A prosthetic hand locks into its wrist with 18 balls of 3 mm, evenly spaced on a 33.6 mm circle. We need the part that carries them: it slides on the hand's 31.7 mm nose, passes a 35.0 mm bore, and keeps the balls captive when the hand is off. Heights are from the ball centres, hand side up: a flat ring closes it at +1.6 mm and presses with 47 N, rising to 70 N after the 1.5 mm lift that frees the balls; the socket's floor is at -8.6 mm. Two opposite 2 mm pins in the nose, at -3.6 mm, must cause that lift when the part is turned about 5 degrees. A radial 2 mm pin in the socket, at -6.4 mm and reaching in to 16.2 mm radius, must stop it 165 degrees either side of centre, midway between the nose pins. Sweat gets in; 200 a year.

The part is a cage, a stop and a cam in one thin ring. I turn it from 303 stainless, which cuts freely but doesn't stand sweat: its sulphides start pits in salt, and rust in the 0.05 mm gap to the nose could bind the cage. Before it is made, the stock must change to 316L, which cuts more slowly but resists sweat. It needn't be hard, as the locked balls bear on plug and socket and the cage sees only the spring, the stop and the nose pins.

- Outside 34.9 mm and bore 31.8 mm leave a 1.55 mm wall that slides on the nose.
- The 18 pockets are 3.1 mm wide and milled from above, so the balls drop in and the flat ring shuts them in. To the outside they open only 2.8 mm, less than a ball. Their floors are rounded to 1.5 mm.
- Two 90 degree notches sit over the nose pins. On a 45 degree flank, a 1.5 mm lift takes 1.5 mm of arc, which is 5 degrees at this radius.
- One dog reaches down to -8.3 mm. Its flanks lie along the stop pin at 165 degrees. Lifted 1.5 mm, it still overlaps the pin by 1.4 mm.

The part in build123d (millimetres):

```python
"""Lock sleeve. The ball cage: the balls go into its pockets from above, and the cage ring shuts them in.
Z points to the hand; its zero lies 13 mm above the ball centres."""

import math
from build123d import *

PIN_D = 2
PLUG_D = 35
BALL_D = 3
BALL_Z = -13
BALLS = 18
POCKET_W = 3.1
POCKET_R = 16.7
CAGE_BORE = 31.8
CAGE_TOP = -11.4
CAGE_END = -18
CAM_Z = -16.6
DOG_END = -21.3
WRIST_RANGE = 165


def rod(d, z0, z1):
    return Solid.make_cylinder(d / 2, z1 - z0, Plane((0, 0, z0)))


def turned(profile):
    """A piece of revolution about z from its (diameter, z) corners."""
    with BuildPart() as piece:
        with BuildSketch(Plane.XZ):
            Polygon(*[(d / 2, z) for d, z in profile], align=None)
        revolve(axis=Axis.Z)
    return piece.part


CAGE_D = PLUG_D - 0.1
CAM_APEX = round(CAM_Z + PIN_D / math.sqrt(2), 2)


def make_ring(bore, outside, length):
    return turned([(bore, 0), (outside, 0), (outside, length), (bore, length)])


with BuildPart() as pocket:
    with BuildSketch(Plane.XY.offset(BALL_Z - BALL_D / 2)), Locations((-1.5, 0)):
        SlotCenterToCenter(3, POCKET_W)
    extrude(amount=BALL_D + 1)
    fillet(pocket.faces().sort_by(Axis.Z)[0].edges(), BALL_D / 2)
with BuildPart() as cage:
    with BuildSketch(Plane.XY.offset(DOG_END)):
        flank = math.radians(180 - WRIST_RANGE)
        with Locations((-PIN_D / 2 / math.sin(flank), 0)):
            Polygon((0, 0), (-20, 20 * math.tan(flank)), (-20, -20 * math.tan(flank)), align=None)
    extrude(amount=CAGE_END - DOG_END)
    add(rod(PLUG_D, CAGE_END, CAGE_TOP))
    add(Pos(0, 0, DOG_END) * make_ring(CAGE_BORE, CAGE_D, CAGE_TOP - DOG_END), mode=Mode.INTERSECT)
    with PolarLocations(POCKET_R, BALLS):
        add(pocket.part, mode=Mode.SUBTRACT)
    with BuildSketch(Plane.XZ), Locations((0, CAM_APEX)):
        Polygon((0, 0), (-3, -3), (3, -3), align=None)
    extrude(amount=20, both=True, mode=Mode.SUBTRACT)

result = cage.part
```
